This is the front half of the cover round a humanoid robot's left shoulder. A separate rear half carries a fan. Datum: the shoulder's pitch axis where it crosses the outer face of the shoulder plate.

- Both halves must come off with the arm in place. They meet at the axis's vertical plane.
- The arm's bracket turns about the axis and sweeps a circle 118.3 mm across.
- The shoulder plate offers M3 threads 49.5 mm ahead of the axis, 49.5 mm above and below it.
- The rear half is fixed by M3 screws from outside, 10 mm behind the axis, 122 and 192 mm below it. Their seats lie 62.5 mm inboard of the datum.
- Continues the torso's skin, with 0.6 mm seams to chest and back covers, and ends within 20 mm outboard of the plate.
- 50 a year, for dry outdoor use.

A closed ring round the shoulder could only come off over the hand, so the cover is split through the axis, and neither half has to pass over the arm. The opening is 122 mm across, which leaves 1.8 mm round the turning bracket.

The shape blends a torso panel into a pod that stands 10.5 mm beyond the shoulder plate. Its curves and undercuts suit powder printing, and 50 a year would not carry a mould with slides. PA12 at 2 mm is stiff enough once curved, and it bends rather than cracks when knocked.

Two short wells take the M3 screws into the shoulder plate, with 4 mm of plastic under each head. Along the split, two lugs 7 mm thick reach behind the rear half and hold heat-set M3 inserts. The rear half can then be unscrewed from outside while this one stays on. The cover is painted.

The model, in build123d:

```python
"""Shoulder surround left.

Drawn in the robot's own frame: X points to its left, Y to its back, Z up, from the point midway between the hip roll axes.
The brief's datum lies at X 234.5, Y -40, Z 492."""

import math
from functools import cache
from itertools import accumulate
from typing import NamedTuple
from build123d import *

def sign(axis):
    return -1 if axis[0] == "-" else 1


def polar(radius, angle, centre=(0, 0)):
    return centre[0] + radius * math.cos(math.radians(angle)), centre[1] + radius * math.sin(math.radians(angle))


def ring(d, count, first=0, centre=(0, 0)):
    """Points of a bolt circle."""
    return [polar(d / 2, first + 360 * k / count, centre) for k in range(count)]


def both(points):
    """The points, then their mirror images in reverse order: the other half of an outline or pattern."""
    return [*points, *((-p[0], *p[1:]) for p in reversed(points) if p[0])]


def grid(us, vs):
    return [(u, v) for u in us for v in vs]


def about(middle, size):
    return middle - size / 2, middle + size / 2


class Bolts(NamedTuple):
    """A screwed or dowelled joint. Points are (y, z), (x, z) or (x, y), as the axis asks."""
    axis: str  # the way the heads look
    face: float  # where the tapped piece begins along that axis
    points: list
    m: float
    length: float
    grip: float  # from the face to the underside of the head
    kind: str = "Screw"


class Frame(NamedTuple):
    """One size of joint drive. Its axis is Z, its mounting face Z = 0, its output above and its plugs toward +X."""
    d: int
    ring: int  # bolt circle of mount and cover
    m: int
    nose: int  # pilot of the mount
    nose_h: int
    flange: int  # outside and bore of the output bearing's inner ring
    race: int
    pilot: int  # pilot of the output
    circle: int  # bolt circle of the output
    out_m: int
    out_n: int
    bore: int  # stator
    rotor: int
    stack: int
    gear_bore: int
    gear: int  # depth of the reducer
    bearing: str
    brake: int
    brake_bay: int  # added length where the brake does not nest in the rotor
    board: int
    leads: int  # radius of the phase pins
    notch: int

    front = property(lambda f: f.nose_h + RUNNING_GAP)
    shaft = property(lambda f: BEARINGS[f.bearing][0])
    root = property(lambda f: -f.gear - NOSE_BACK)  # of the shaft's nose
    tip = property(lambda f: f.root + NOSES[f.shaft][2])
    web = property(lambda f: -f.gear - 1 - WEB)
    hub = property(lambda f: f.web - HUB)
    stator = property(lambda f: f.web - 1)
    shield = property(lambda f: f.stator - f.stack - 2 * END_TURN - 0.5 - f.brake_bay)
    joint = property(lambda f: f.shield - SPIGOT)
    deck = property(lambda f: f.joint - SHIELD)
    land = property(lambda f: f.deck - LAND)
    length = property(lambda f: round(-f.land + PCB + BOARD_ROOM + COVER_FLOOR))
    latched = property(lambda f: f.board < 60)  # Micro-Fit plugs, not XT30
    pitch = property(lambda f: SOCKET_PITCH if f.latched else XT30_PITCH)
    peg = property(lambda f: [((f.bore + f.rotor) / 4, 0)])  # clocks the stator, and with it the phase pins
    phases = property(lambda f: [polar(f.leads, 180 + a) for a in (-PHASE_ANGLE, 0, PHASE_ANGLE)])
    coil = property(lambda f: [polar(BRAKES[f.brake][0], a) for a in COIL_ANGLES] if f.brake else [])
    mount_bolts = property(lambda f: Bolts("+z", -FLANGE, ring(f.ring, 6, 30), f.m, 16, FLANGE + f.nose_h - f.m - 0.4))
    front_bolts = property(lambda f: f.mount_bolts._replace(length=12, grip=FLANGE))
    keeper_bolts = property(lambda f: Bolts("+z", -FLANGE, ring(f.ring, 2, 45), 2.5, 6, 1.3))  # they keep the reducer on a drive that is off its link
    keeper_dowel = property(lambda f: Bolts("+z", -FLANGE, [polar(f.ring / 2, 135)], KEEPER_DOWEL, 10, 3.5, "Dowel"))
    cover_bolts = property(lambda f: Bolts("-z", f.joint, ring(f.ring, 4, 45), f.m, 30, f.length + f.joint, "Button screw"))
    stay_bolts = property(lambda f: f.cover_bolts._replace(points=f.cover_bolts.points[::3], grip=f.cover_bolts.grip + STAY))
    rear_bolts = property(lambda f: f.cover_bolts._replace(length=35, grip=f.length + f.joint + 4, kind="Screw"))
    base_bolts = property(lambda f: f.cover_bolts._replace(points=ring(f.ring, 8)[1:], length=35, kind="Screw"))
    base_dowels = property(lambda f: Bolts("-z", f.joint, [polar(f.ring / 2, a) for a in (DOWEL_ANGLE, -DOWEL_ANGLE)], DOWEL, 16, 10.5, "Dowel"))
    board_bolts = property(lambda f: Bolts("-z", f.land, ring(f.board - 7, 2, 90), 2.5, 6, PCB))
    brake_bolts = property(lambda f: Bolts("-z", f.shield, ring(f.brake - 7, 2, 0), 2.5, 10, SPIGOT + SHIELD - 2))


class Seat(NamedTuple):
    """Where a drive lies in a link."""
    frame: Frame
    axis: str  # the way its output looks
    face: float  # the output face along that axis
    centre: tuple = (0, 0)
    turn: float = 0  # toward the plugs; on the driven link, toward the first screw

    mount = property(lambda s: s.face - sign(s.axis) * s.frame.front)
    rear = property(lambda s: s.mount - sign(s.axis) * s.frame.length)
    nose = property(lambda s: s.face - sign(s.axis) * RUNNING_GAP)
    deck = property(lambda s: s.mount + sign(s.axis) * s.frame.deck)


SPINE_Y = -40
SHOULDER_Z = 492
CLEARANCE = {2.5: 2.9, 3: 3.4, 4: 4.5, 5: 5.5, 6: 6.6, 8: 9}  # ISO 273
COUNTERBORE = {2.5: 5.2, 3: 6.2, 4: 7.8, 5: 9.5, 6: 11, 8: 14}
BEARINGS = {"688": (8, 16, 5, 10.6), "6801": (12, 21, 5, 14.9), "6001": (12, 28, 8, 17.1),
            "6804": (20, 32, 7, 23.8), "6004": (20, 42, 12, 27)}  # ISO 15: bore, outside, width, inner ring
DOWEL = 4
KEEPER_DOWEL = 3
RUNNING_GAP = 1.5
FLANGE = 4
WEB = 2.5
HUB = 3.5
END_TURN = 3
SPIGOT = 1.5
SHIELD = 5
LAND = 6
PCB = 1.6
BOARD_ROOM = 7.9
COVER_FLOOR = 2
PHASE_ANGLE = 26
COIL_ANGLES = (62, 74)
DOWEL_ANGLE = 112.5
NOSES = {12: (4, 9, 8, 16), 8: (6, 7, 6, 11.5)}  # by shaft: sides, width across flats and length of the nose that drives the reducer; the hub that it enters
NOSE_BACK = 1.5
SOCKET_PITCH = 11.6
XT30_PITCH = 22
STAY = 1.5
BRAKES = {70: (22, 4, 175), 50: (22, 1.5, 90), 40: (15, 0.55, 55)}  # by diameter: radius of the coil pins, N m, grams
F76 = Frame(76, 69, 3, 62, 8, 56, 45, 35, 50, 3, 12, 60, 37, 14, 60, 28, "688", 40, 9, 50, 22, 26)
SHOULDER_DRIVE = Seat(F76, "+x", 236, (SPINE_Y, SHOULDER_Z), -90)
WALL, SEAM, LUG = 2, 0.6, 7
TORSO_ROWS = [(166, (75, -142), (156, -121), (163, -70), (158, 70), (110, 100)),
              (204, (79, -143), (162, -132), (170, -72), (165, 77), (114, 106)),
              (224, (80, -145), (170, -139), (178, -72), (168, 80), (115, 108)),
              (283, (70, -170), (168, -146), (180, -78), (172, 85), (120, 112)),
              (345, (85, -184), (178, -152), (186, -85), (180, 88), (125, 116)),
              (396, (100, -188), (200, -164), (206, -90), (188, 85), (130, 118)),
              (469, (110, -195), (208, -178), (214, -100), (204, 75), (140, 116)),
              (548, (110, -162), (206, -142), (212, -90), (206, 55), (140, 100)),
              (586, (108, -136), (202, -120), (208, -78), (204, 36), (136, 76)),
              (604, (100, -98), (184, -88), (196, -58), (194, 18), (130, 48))]
POD_ROWS = [(180, (-128, 385), (18, 408), (62, 470), (48, 578), (-100, 588), (-160, 470)),
            (215, (-118, 404), (22, 416), (50, 470), (38, 574), (-104, 578), (-140, 470)),
            (239, (-108, 416), (24, 420), (40, 470), (32, 566), (-110, 566), (-120, 470)),
            (245, (-103, 422), (20, 425), (35, 470), (27, 560), (-105, 560), (-114, 470))]
CHEST_SEAM_Y = -108
SURROUND_X = 150
CHEST_EDGE = [(60, 283), (66, 312), (125, 345), (203, 396), (260, 396), (260, 620)]
SURROUND_EDGE = [(-220, 346), (-220, 396), (-153, 396), (-166, 469), (CHEST_SEAM_Y + SEAM, 583), (26, 590), (66, 520), (80, 400), (80, 281), (-108, 281), (-108, 346)]
SOCKET_D = 122
FAN_AT = (48, 388)
FAN_X = 178
FAN_BOLTS = Bolts("-x", FAN_X, ring(32 * math.sqrt(2), 2, 45, FAN_AT), 3, 14, 10)
POD_BOLTS = Bolts("+x", SHOULDER_DRIVE.nose, ring(140, 4, 45, SHOULDER_DRIVE.centre), 3, 10, 4)
FAN_COVER_BOLTS = Bolts("+x", 172, grid([SPINE_Y + 10], (300, 370)), 3, 8, 3)


def spot(axis, t, at=(0, 0)):
    """The point at t along an axis and at (u, v) across it."""
    u, v = at
    return Vector({"x": (t, u, v), "y": (u, t, v), "z": (u, v, t)}[axis[-1]])


def plane(axis, t):
    return {"x": Plane.YZ.offset(t), "y": Plane.XZ.offset(-t), "z": Plane.XY.offset(t)}[axis[-1]]


def shape(corners, radius=0):
    """A polygon; a third number on a corner is its own radius."""
    points, runs = [Vector(c[:2]) for c in corners], []
    for k, p in enumerate(points):
        r = corners[k][2] if len(corners[k]) > 2 else radius
        a, b = (points[k - 1] - p).normalized(), (points[(k + 1) % len(points)] - p).normalized()
        half = math.acos(max(-1, a.dot(b))) / 2
        if r and half < 1.56:
            runs.append([p + a * (r / math.tan(half)), p + (a + b).normalized() * (r / math.sin(half) - r), p + b * (r / math.tan(half))])
        else:
            runs.append([p])
    with BuildSketch(mode=Mode.PRIVATE) as sketch:
        with BuildLine():
            for k, run in enumerate(runs):
                if (runs[k - 1][-1] - run[0]).length > 1e-5:
                    Line(runs[k - 1][-1], run[0])
                if len(run) > 1:
                    ThreePointArc(*run)
        make_face()
    return sketch.sketch


def discs(d, points=((0, 0),)):
    with BuildSketch(mode=Mode.PRIVATE) as sketch:
        with Locations(*points):
            Circle(d / 2)
    return sketch.sketch


def rect(us, vs, radius=0):
    return shape([(us[0], vs[0]), (us[1], vs[0]), (us[1], vs[1]), (us[0], vs[1])], radius)


def prism(axis, a, b, sketch, mode=Mode.PRIVATE):
    return extrude(plane(axis, min(a, b)) * sketch, abs(b - a), dir=spot(axis, 1), mode=mode)


def pocket(axis, a, b, sketch):
    prism(axis, a, b, sketch, Mode.SUBTRACT)


def hole(axis, a, b, d, points=((0, 0),)):
    pocket(axis, a, b, discs(d, points))


def cleared(b, thick, start=0):
    """The clearance holes of a screwed joint, counterbored where the piece is thicker than the grip."""
    way = sign(b.axis)
    hole(b.axis, b.face + way * start, b.face + way * (start + thick), CLEARANCE[b.m], b.points)
    if start + thick > b.grip + 0.01:
        hole(b.axis, b.face + way * b.grip, b.face + way * (start + thick), COUNTERBORE[b.m], b.points)


def outward(points, k):
    """The step that moves both sides of an anticlockwise polygon's corner out by one."""
    a, b = (points[k] - points[k - 1]).normalized(), (points[(k + 1) % len(points)] - points[k]).normalized()
    return Vector(a.Y + b.Y, -a.X - b.X) / (1 + a.dot(b))


def grown(corners, by):
    points = [Vector(c) for c in corners]
    way = by * math.copysign(1, sum(points[k - 1].cross(p).Z for k, p in enumerate(points)))
    return [tuple(p + outward(points, k) * way)[:2] for k, p in enumerate(points)]


def skin(rows, wall=0, axis="z", halved=True, blend=14, count=24):
    """A smooth body lofted through rows of corners, each blended; with a wall, the room inside it."""
    levels = [r[0] for r in rows]
    rings = [[Vector(p) for p in (both(r[1:]) if halved else r[1:])] for r in rows]
    run = [0, *accumulate(math.hypot(levels[k + 1] - levels[k], max((q - p).length for p, q in zip(rings[k], rings[k + 1]))) for k in range(len(rows) - 1))]

    def between(marks, value):
        k = max(0, min(sum(m <= value for m in marks) - 1, len(marks) - 2))
        return k, (value - marks[k]) / (marks[k + 1] - marks[k])

    def corners(level):
        k, t = between(levels, level)
        return [p + (q - p) * t for p, q in zip(rings[k], rings[k + 1])]

    ends = [run[k] + (run[k + 1] - run[k]) * t for k, t in (between(levels, levels[0] + wall), between(levels, levels[-1] - wall))]
    sections = []
    for i in range(count):
        k, t = between(run, ends[0] + (ends[1] - ends[0]) * i / (count - 1))
        level = levels[k] + (levels[k + 1] - levels[k]) * t
        points, below, above = corners(level), corners(level - 4), corners(level + 4)
        steps = [outward(points, j) for j in range(len(points))]
        points = [p - n * (wall * math.hypot(1, (b - a).dot(n.normalized()) / 8)) for p, n, a, b in zip(points, steps, below, above)]
        points = [spot(axis, level, (p.X, p.Y)) for p in points]
        bends = [[p + (q - p) * (0.45 * math.tanh(blend / 0.45 / (q - p).length)) for q in (points[j - 1], points[(j + 1) % len(points)])] for j, p in enumerate(points)]
        sections.append(Wire([e for j, p in enumerate(points) for e in (Edge.make_line(bends[j - 1][1], bends[j][0]), Edge.make_bezier(bends[j][0], p, bends[j][1]))]))
    return Solid.make_loft(sections)


@cache
def torso_skin(wall=0):
    return skin(TORSO_ROWS, wall, count=30)


@cache
def pod_skin(wall=0):
    return skin(POD_ROWS, wall, "x", halved=False, blend=22, count=10)


def shell(body):
    add(body())
    add(body(WALL), mode=Mode.SUBTRACT)


def insert_posts(b, body, reach=130, d=11):
    """Posts from a shell's inside to the frame, each with the hole for a heat-set insert."""
    way = sign(b.axis)
    add(prism(b.axis, b.face, b.face - way * reach, discs(d, b.points)) & body(WALL / 2))
    hole(b.axis, b.face, b.face - way * (b.length - b.grip + 1.5), b.m + 1, b.points)


def insert_lugs(b, body, outline, lid):
    """Lugs that reach from a shell's inside under the lid beside it, each with the hole for a heat-set insert."""
    add((prism(b.axis, b.face - LUG, b.face + 60, outline) & body(WALL / 2)) - prism(b.axis, b.face, b.face + 60, lid))
    hole(b.axis, b.face, b.face - LUG, b.m + 1, b.points)


def screw_wells(b, body, reach=130):
    """Wells from a shell's outside down to the frame, each with a screw at its bottom."""
    add(prism(b.axis, b.face, b.face + sign(b.axis) * reach, discs(COUNTERBORE[b.m] + 4, b.points)) & body(WALL / 2))
    cleared(b, reach)


def surround_zone(by=0):
    corner = prism("y", -300, CHEST_SEAM_Y - 10, shape(grown([*CHEST_EDGE[2:4], (CHEST_EDGE[3][0], 400), (CHEST_EDGE[2][0], 400)], SEAM - by)))
    return prism("x", SURROUND_X - by, 300, shape(grown(SURROUND_EDGE, by))) - (corner & prism("y", -300, SURROUND_EDGE[2][0] - 1 - by, rect((0, 300), (300, 420))))


@cache
def shoulder_shell():
    with BuildPart() as part:
        shell(torso_skin)
        add(surround_zone(), mode=Mode.INTERSECT)
        add(pod_skin() - torso_skin(WALL / 2))
        add(pod_skin(WALL), mode=Mode.SUBTRACT)
        hole("x", 220, 260, SOCKET_D, [SHOULDER_DRIVE.centre])
        screw_wells(POD_BOLTS, pod_skin, 20)
        insert_posts(FAN_BOLTS, torso_skin, 30, 8)
        with BuildSketch(plane("x", FAN_X)):  # fan outlet
            with Locations(FAN_AT):
                Circle(18)
                Circle(7, mode=Mode.SUBTRACT)
                for angle in (0, 60, 120):
                    Rectangle(40, 2.5, angle, mode=Mode.SUBTRACT)
        extrude(amount=30, mode=Mode.SUBTRACT)
    return part.part


@cache
def make_shoulder_surround_left():
    behind = rect((SPINE_Y, 200), (200, 700))  # a seam, so that the halves come off with the arm in place
    with BuildPart() as part:
        add(shoulder_shell())
        pocket("x", 0, 300, behind)
        for y, z in FAN_COVER_BOLTS.points:
            insert_lugs(FAN_COVER_BOLTS, torso_skin, rect((SPINE_Y - 10, y + 7), about(z, 14), 2), behind)
    return part.part


result = make_shoulder_surround_left()
```
